This is the outermost layer of a transformer coil that is later potted in epoxy. It must hold the last primary turns in place and protect their enamel while the core is assembled round the coil.

- Primary winding: 118 mm long, 172 mm across its flanks, with 50.5 mm corner radii. The papers beneath it are 127 mm long.
- On the front head, two tap loops lift the last turns by 3.6 mm. The crests lie 18.9 mm either side of the centreline.
- Core window: 130 mm long. From the primary's flank to the outer leg there is 4 mm, shared with a 0.5 mm liner and with wedges of about 3 mm that are picked to suit each coil.
- The wedges are driven in along the flanks, rubbing on this layer.
- Potting resin must soak through it and bond to the winding.
- Up to 155 °C.
- Quantity: 2,000 a year.

Glass tape, wound half-lapped over the finished primary, does all three jobs. It binds the last turns, it takes the rubbing of the wedges instead of the enamel, and its open weave lets the resin through to the wire. A closed film would keep the resin off the winding. Glass also stands 155 °C easily.

The built-up thickness is 0.5 mm. With the 0.5 mm liner, that leaves 3 mm of the 4 mm gap for the wedges.

The wrap is 127 mm long, level with the papers. It covers the 118 mm winding with 4.5 mm to spare at each end, so the end turns are held too, and it clears the window's ends by 1.5 mm.

Pulled taut, the tape follows the rounded corners. On the front head it runs up to the two crests and straight across between them, so the coil measures 173 x 229.6 mm over the wrap.

The model, in build123d:

```python
"""Outer wrap."""

import math
from build123d import *

CENTRE_LEG = 76
WINDOW_L = 130
PACKET = 1.1
PACKETS = 115
STACK = PACKET * PACKETS
PRIMARY_WIRE, SECONDARY_WIRE = (4.5, 2.8), (5.6, 2)  # enamelled aluminium, wide and thick
COIL_L = WINDOW_L - 3
BORE_PLAY, BORE_R = 0.5, 1.5
STACK_PLAY = 1.75  # in the tube, front and back: room to lace a stack that is 2.7% loose
TUBE_R = 3 * SECONDARY_WIRE[1]  # the tube's outer corners: the radius on which the enamel is proved against heat shock
BUILD = {"tube": 3, "inner secondary": 10, "paper": 0.5, "outer secondary": 10, "barrier": 4, "primary": 20, "wrap": 0.5}
TAP_Y, TAP_LEGS, TAP_WRAP_T = 14, 2, 0.4
TAP_PAIR = (TAP_LEGS * PRIMARY_WIRE[0], PRIMARY_WIRE[1])  # the two legs are drawn as one bar
TAP_HUMP = PRIMARY_WIRE[1] + 2 * TAP_WRAP_T  # on the front head, outside the windows; drawn along the whole coil


def under(layer):
    """Build of the coil inside that layer."""
    names = list(BUILD)
    return sum(BUILD[name] for name in names[: names.index(layer)])


def turn_height(layer, wire, outermost):
    """From the coil's axis to the middle of a winding's first or last layer, at the coil's head."""
    inside = STACK / 2 + STACK_PLAY + under(layer)
    return inside + (BUILD[layer] - wire[1] / 2 if outermost else wire[1] / 2)


LAST_LAYER = turn_height("primary", PRIMARY_WIRE, True)
CORNER = Vector(CENTRE_LEG / 2 + BORE_PLAY, STACK / 2 + STACK_PLAY) - Vector(1, 1) * (TUBE_R - BUILD["tube"])  # centre of the coil's corner arcs


def coil_corner(build):
    return TUBE_R + build - BUILD["tube"] if build else BORE_R


def taut(rounds, grown=0):
    """Outline of wire or tape pulled taut over these rounds and their mirror images. Each is a centre and a radius, from back to front."""
    rounds = [(centre, radius + grown) for centre, radius in rounds]
    rounds += [(Vector(-centre.X, centre.Y), radius) for centre, radius in reversed(rounds)]
    spans = []
    for (start, start_r), (end, end_r) in zip(rounds, rounds[1:] + rounds[:1]):
        reach = end - start
        out = reach.normalized().rotate(Axis.Z, -math.degrees(math.acos((start_r - end_r) / reach.length)))
        spans.append((start + out * start_r, end + out * end_r))
    with BuildSketch() as outline:
        with BuildLine():
            for (start, end), (onward, _) in zip(spans, spans[1:] + spans[:1]):
                Line(start, end)
                TangentArc(end, onward, tangent=end - start)
        make_face()
    return outline.sketch


def behind(rounds):
    """The same rounds on the back head."""
    return [(Vector(centre.X, -centre.Y), radius) for centre, radius in reversed(rounds)]


def primary_rounds(grown=0):
    """The primary's back and front corners, and the crest of the turns that pass over the tap loops."""
    corner = CORNER, coil_corner(under("wrap")) + grown
    crest = Vector(TAP_Y + TAP_PAIR[0] / 2 + TAP_WRAP_T, LAST_LAYER + TAP_HUMP - PRIMARY_WIRE[1] / 2), PRIMARY_WIRE[1] + grown
    return [*behind([corner]), corner, crest]


rounds = primary_rounds()
thickness = BUILD["wrap"]
width = COIL_L

with BuildPart() as part:
    with BuildSketch(Plane.YZ):
        add(taut(rounds, thickness))
        add(taut(rounds), mode=Mode.SUBTRACT)
    extrude(amount=width / 2, both=True)

result = part.part
```
